- A glowing strip round each lower corner of a driverless carrier, seen from both sides. 2,000 a year; one shape should serve all four corners, though neighbouring corners are mirror images.
- Datum: the centre of the body's 100 mm corner radius.
- The cover is open from 42 to 65 mm above the floor, round the quarter and for about 90 mm along the long side.
- A lamp board, 1.6 thick, lies flat inside, round the quarter only, from 77 to 95 mm radius; its LEDs shine outward.
- Two M3 supports stand at 84 mm radius, at 15° and 75° from the long side's end, with their tops 52 mm above the floor.
- Indoors, with knocks from carts.

Mirror-image corners would need two moulds, unless the lens works upside down. So its section is symmetrical: a 22 mm high band with a 2.5 mm shelf at mid-height. Turned over, the same piece fits the neighbouring corner, and its 90 mm leg still lies on the long side.

The shelf reaches in to 77 mm radius and carries the lamp board. Two 3.4 mm holes at 84 mm let one screw at each support hold both board and lens. The board ends with the quarter, and alone would leave the 90 mm leg, over a third of the strip, nearly dark. So a straight side-emitting LED strip, about 80 mm long and 8 wide, lies on top of the leg's shelf and shines outward. It has the board's colour and voltage, and is stuck down with acrylic tape, since solvent glues can craze polycarbonate. Neighbouring corners take it on opposite faces of the lens, so that it always lies on top. It is soldered to the lamp board on the bench, and lens, LED strip and board are then fitted together. The lamp board's designer is asked for a pair of solder pads at each end of the board, because the leg lies at one end or the other.

At 2,000 a year an injection mould pays. Diffusing polycarbonate spreads the separate LEDs into a strip and stands knocks. The mould parts through the shelf; the band's back and ends slope away from there for release. The band is about 2 mm thick at its edges and 3.9 at the middle, where it bulges 1.2 beyond the body. The inside corner at the shelf is sharp, a place to watch for cracks.

The model, in build123d:

```python
"""Light lens."""

import math
from functools import cache
from build123d import *

WIDTH, LENGTH, CORNER = 860, 1100, 100
LIGHT_START, LIGHT_H, LIGHT_SHELF, LIGHT_SCREW_R, LIGHT_SCREW_ANGLES = 360, 22, 2.5, 84, (15, 75)
LAMP_BOARD_R = (77, 95)
CLEAR = {3: 3.4, 4: 4.5, 5: 5.5, 6: 6.6, 8: 9, 10: 11}
LEAD_IN = 0.5


def polar(r, angle, x=0, y=0):
    return x + r * math.cos(math.radians(angle)), y + r * math.sin(math.radians(angle))


def outline(points, r=0):
    """A polygon of (x, y) or (x, y, corner radius); r is the radius of the other corners."""
    with BuildSketch(mode=Mode.PRIVATE) as sketch:
        turn = sum(a[0] * b[1] - b[0] * a[1] for a, b in zip(points, [*points[1:], points[0]]))
        Polygon(*[p[:2] for p in (points if turn > 0 else points[::-1])], align=None)
        for p in points:
            if radius := p[2] if len(p) > 2 else r:
                fillet(sketch.vertices().sort_by_distance((*p[:2], 0))[0], radius)
    return sketch.sketch


def drill(holes, z):
    """Through holes of (x, y, diameter, kind), entered from z. Seats get a lead-in, "sunk" holes take a countersunk head."""
    for d, kind in sorted({h[2:] for h in holes}):
        with Locations(*[(x, y, z) for x, y, *rest in holes if tuple(rest) == (d, kind)]):
            if kind == "seat":
                CounterSinkHole(d / 2, d / 2 + LEAD_IN, counter_sink_angle=90)
            elif kind == "sunk":
                CounterSinkHole(CLEAR[d] / 2, 1.12 * d, counter_sink_angle=90)
            else:
                Hole(d / 2)


def holes(points, d, kind="plain"):
    return [(x, y, d, kind) for x, y in points]


def seat(at, z_dir, x_dir=None):
    return Plane(origin=at, z_dir=z_dir, x_dir=x_dir or ((0, 1, 0) if abs(z_dir[0]) > 0.9 else (1, 0, 0))).location


CORNER_AT = (WIDTH / 2 - CORNER, LENGTH / 2 - CORNER)
LIGHT_LEG = CORNER_AT[1] - LIGHT_START
LIGHT_SCREWS = [polar(LIGHT_SCREW_R, a) for a in LIGHT_SCREW_ANGLES]


@cache
def make_light_lens():
    """A quarter round the corner and a leg along the side. It is the same upside down, so one lens serves all corners.

    The origin is the centre of the corner radius, at the shelf's mid-height, 53.25 above the floor.
    The leg's shelf carries an LED strip, on the face that is on top when fitted; it isn't drawn.
    """
    h, shelf, back, slant = LIGHT_H / 2, LIGHT_SHELF / 2, CORNER - 2.7, 1
    with BuildPart() as lens:
        with BuildSketch(Plane.XZ) as section:
            with BuildLine():
                Polyline((CORNER - 0.4, h), (back + 0.3, h), (back, shelf), (LAMP_BOARD_R[0], shelf), (LAMP_BOARD_R[0], -shelf), (back, -shelf), (back + 0.3, -h), (CORNER - 0.4, -h))
                for s in (-1, 1):
                    SagittaArc((CORNER - 0.4, s * h), (CORNER + 1.2, 0), s * 0.25)
            make_face()
        revolve(axis=Axis.Z, revolution_arc=90)
        extrude(section.sketch, LIGHT_LEG, dir=(0, -1, 0))
        for end in (seat((CORNER, -LIGHT_LEG, 0), (1, 0, 0)), seat((0, CORNER, 0), (0, -1, 0))):  # draft on the ends
            with BuildSketch(Plane(end)):
                for s in (-1, 1):
                    add(outline([(0, s * shelf), (slant, s * (h + 1)), (-1, s * (h + 1)), (-1, s * shelf)]))
            extrude(amount=5, both=True, mode=Mode.SUBTRACT)
        drill(holes(LIGHT_SCREWS, CLEAR[3]), shelf)
    return lens.part


result = make_light_lens()
```
